Wheel centre for a small robot, between a motor shaft and a rubber tyre. Customers pull it off and push it on by hand.

- Datum: middle of the tyre's width on the axle, z outward.
- Shaft: 3 mm, 2.5 mm over its flat. The flat runs from a shoulder at z = -3.5 to the end at 5.5.
- Motor: a 4 mm bush ends at z = -3.7. The 12 x 10 mm gearbox face is at z = -4.5, with the gearbox behind it.
- Tyre, unstretched: two beads of 26.6 mm bore, 8.2 mm apart, with a 34.2 mm channel between them. It is 18 mm wide and needs about 3 % stretch to grip.
- Loads: 18.8 N radial, 60 N mm at stall. The motor allows 30 N along its shaft.
- A later optical sensor looks outward from z = -8 or further in, about 12 mm from the axle. It needs ten or more marks a turn.
- Indoors.
- 12,000 a year.

The gearbox face lies inside the tyre's width, so the hub is a drum open towards the motor. Its bore is 21.6 mm, and the gearbox's corners reach 7.5 mm from the axle, which leaves over 3 mm.

I mould it in ABS, parted at the flange disc, with 1° of draft. The flange is 35 mm across and 8.2 mm wide to fill the tyre's channel. It is a 1.2 mm disc with ribs, as a solid ring would sink. The drum is 27.55 mm outside at the disc, and its draft leaves 27.4 mm under the beads. That stretches them by the 3 % they need; a drum of 27.4 mm at the disc would leave 27.25 mm there and stretch them by only 2.4 %.

A plain press fit in a moulded bore could pass 30 N. Three slits therefore split the sleeve into jaws. Their tips are 0.09 mm a side under the shaft's size, and the bore opens to 0.05 mm over it in the 2 mm web. I estimate 8 N to fit, to be tested. The flat carries the torque, and the sleeve stops on the shaft's shoulder, 0.2 mm clear of the bush.

Twelve teeth on the inner rim, about 3.2 mm wide, serve the sensor.

The part in CadQuery (millimetres):

```python
"""Hub. The jaws of its sleeve spring on the motor's shaft."""

import math
import cadquery as cq

TRACK = 72
MOTOR_FACE_Y = 31.5  # centre line to the front of a gearbox
DRAFT = 1  # degrees
HUB_W = 13.4
HUB_FACE_Z = 6
DRUM_D, DRUM_BORE = 27.55, 21.6  # outside at the flange disc: the draft leaves 27.4 under the tyre's beads
FLANGE_D, FLANGE_W = 35, 8.2  # inside the tyre
FLANGE_DISC, FLANGE_BEVEL = 1.2, 0.8
TEETH, TOOTH_W, TOOTH_L = 12, 3.4, 4.5
WEB, ROOT_FILLET = 2, 0.5
RIM_W, RIM_EDGE, RECESS = 2.2, 0.4, 0.5
FACE_BOSS_D = 8.6
SLEEVE_D = 7.5
SLIT_W, SLIT_R, SLIT_DRAFT = 1, 7.5, 0.5
JAW_SLIT_ANGLE, JAW_L = 105, 6.9  # two more slits, in the sleeve only, make three jaws of it
GRIP, GRIP_L = 0.09, 6  # the bore is this much a side under the shaft at the jaws' tips, and opens out over this length
BORE_PLAY = 0.05  # across the bore from there on: the jaws grip the shaft, and the stiff web only guides it
LEAD_IN = 0.3
SHAFT_D, SHAFT_FLAT, SHAFT_L = 3, 2.5, 10
FLAT_L = 9  # the flat ends in a shoulder, 0.2 clear of the bush
SLEEVE_END_Z = MOTOR_FACE_Y + SHAFT_L - FLAT_L - TRACK / 2  # in the hub: it stops on the shaft's shoulder


def lean(height, angle=DRAFT):
    """How far a drafted wall moves in over that height."""
    return abs(height) * math.tan(math.radians(angle))


def shaft_bore():
    """The hub's D bore, for the N20's shaft: 3 with a 2.5 flat. The flat's edge is left square, to stop on the shaft's shoulder."""
    r, flat = SHAFT_D / 2, SHAFT_D / 2 - SHAFT_FLAT
    web_r, web_flat = r + BORE_PLAY / 2, flat - BORE_PLAY / 2
    grip, sized, floor = SLEEVE_END_Z + LEAD_IN, SLEEVE_END_Z + GRIP_L, HUB_FACE_Z - RECESS
    bore = (
        cq.Workplane("XZ")
        .polyline([(0, SLEEVE_END_Z), (r - GRIP + LEAD_IN, SLEEVE_END_Z), (r - GRIP, grip), (web_r, sized), (web_r, floor), (web_r + lean(RECESS), HUB_FACE_Z), (0, HUB_FACE_Z)])
        .close()
        .revolve(360, (0, 0), (0, 1))
    )
    beyond_flat = (
        cq.Workplane("XZ")
        .polyline([(-SHAFT_D, SLEEVE_END_Z), (flat + GRIP, SLEEVE_END_Z), (flat + GRIP, grip), (web_flat, sized), (web_flat, floor), (web_flat - lean(RECESS), HUB_FACE_Z), (-SHAFT_D, HUB_FACE_Z)])
        .close()
        .extrude(SHAFT_D, both=True)
    )
    return bore.cut(beyond_flat, clean=False)


def spoke(reach):
    """A drafted bar along +x, from the hub's middle plane to that height."""
    return (
        cq.Workplane("YZ", origin=(DRUM_BORE / 2 - WEB, 0, 0))
        .polyline([(-TOOTH_W / 2, 0), (TOOTH_W / 2, 0), (TOOTH_W / 2 - lean(reach), reach), (lean(reach) - TOOTH_W / 2, reach)])
        .close()
        .extrude(FLANGE_D / 2)
    )


tip = HUB_FACE_Z - HUB_W
floor = HUB_FACE_Z - RECESS
ceiling = floor - WEB
flange, side, disc = FLANGE_D / 2, FLANGE_W / 2, FLANGE_DISC / 2
rim = DRUM_D / 2 - RIM_W
mouth, slit_end = SLIT_W / 2 + lean(JAW_L, SLIT_DRAFT), SLEEVE_END_Z + JAW_L - SLIT_W / 2
outside = lambda z: (DRUM_D / 2 - lean(z), z)
inside = lambda z: (DRUM_BORE / 2 - lean(z - tip), z)
near = cq.selectors.NearestToPointSelector

sleeve_root = (SLEEVE_D / 2 + lean(ceiling - SLEEVE_END_Z), ceiling)
section = (  # sleeve, web, drum and flange disc
    cq.Sketch()
    .polygon([(0, SLEEVE_END_Z), (SLEEVE_D / 2, SLEEVE_END_Z), sleeve_root, inside(ceiling), inside(tip),
              outside(tip), outside(-disc), (flange, -disc), (flange, disc), outside(disc), outside(HUB_FACE_Z),
              (rim, HUB_FACE_Z), (rim - RECESS / 2, floor), (FACE_BOSS_D / 2 + RECESS / 2, floor), (FACE_BOSS_D / 2, HUB_FACE_Z), (0, HUB_FACE_Z), (0, SLEEVE_END_Z)])
    .vertices(near((*outside(HUB_FACE_Z), 0)))
    .fillet(RIM_EDGE)
    .reset()
    .vertices(near((*sleeve_root, 0)) + near((*inside(ceiling), 0)) + near((*outside(-disc), 0)) + near((*outside(disc), 0)))
    .fillet(ROOT_FILLET)
    .reset()
)
hub = cq.Workplane("XZ").placeSketch(section).revolve(360, (0, 0), (0, 1))

# the gaps between the teeth
gaps = cq.Workplane("XY", origin=(0, 0, tip)).circle(flange).circle((DRUM_BORE - WEB) / 2).extrude(TOOTH_L)
tooth = spoke(tip)
for k in range(TEETH):
    gaps = gaps.cut(tooth.rotate((0, 0, 0), (0, 0, 1), k * 360 / TEETH), clean=False)
hub = hub.cut(gaps, clean=False)

outline = (  # of the ribs, which start inside the drum's wall
    cq.Workplane("XZ")
    .polyline([(rim, -side), (flange - 2 * FLANGE_BEVEL, -side), (flange - lean(side), FLANGE_BEVEL - side), (flange, -disc), (flange - FLANGE_BEVEL, 0), (flange, disc),
               (flange - lean(side), side - FLANGE_BEVEL), (flange - 2 * FLANGE_BEVEL, side), (rim, side)])
    .close()
    .revolve(360, (0, 0), (0, 1))
    .rotate((0, 0, 0), (0, 0, 1), 180)
)
for reach, turn in ((tip, 0), (side, 180 / TEETH)):  # a rib behind each tooth, and staggered ribs on the outer side
    rib = spoke(reach).intersect(outline, clean=False)
    for k in range(TEETH):
        hub = hub.union(rib.rotate((0, 0, 0), (0, 0, 1), turn + k * 360 / TEETH), clean=False)
hub = hub.clean()

hub = hub.cut(shaft_bore(), clean=False)
slit = (
    cq.Workplane("XY", origin=(0, 0, floor - WEB / 2))
    .center(SLIT_R / 2, 0)
    .slot2D(SLIT_R, SLIT_W)
    .extrude(HUB_W, both=True, taper=-SLIT_DRAFT)
)
hub = hub.cut(slit, clean=False)
jaw_slit = (
    cq.Workplane("YZ")
    .moveTo(-mouth, SLEEVE_END_Z)
    .lineTo(mouth, SLEEVE_END_Z)
    .lineTo(SLIT_W / 2, slit_end)
    .threePointArc((0, slit_end + SLIT_W / 2), (-SLIT_W / 2, slit_end))
    .close()
    .extrude(SLIT_R)
)
for s in (1, -1):  # these two free the jaw that bears on the flat
    hub = hub.cut(jaw_slit.rotate((0, 0, 0), (0, 0, 1), s * JAW_SLIT_ANGLE), clean=False)

result = hub
```
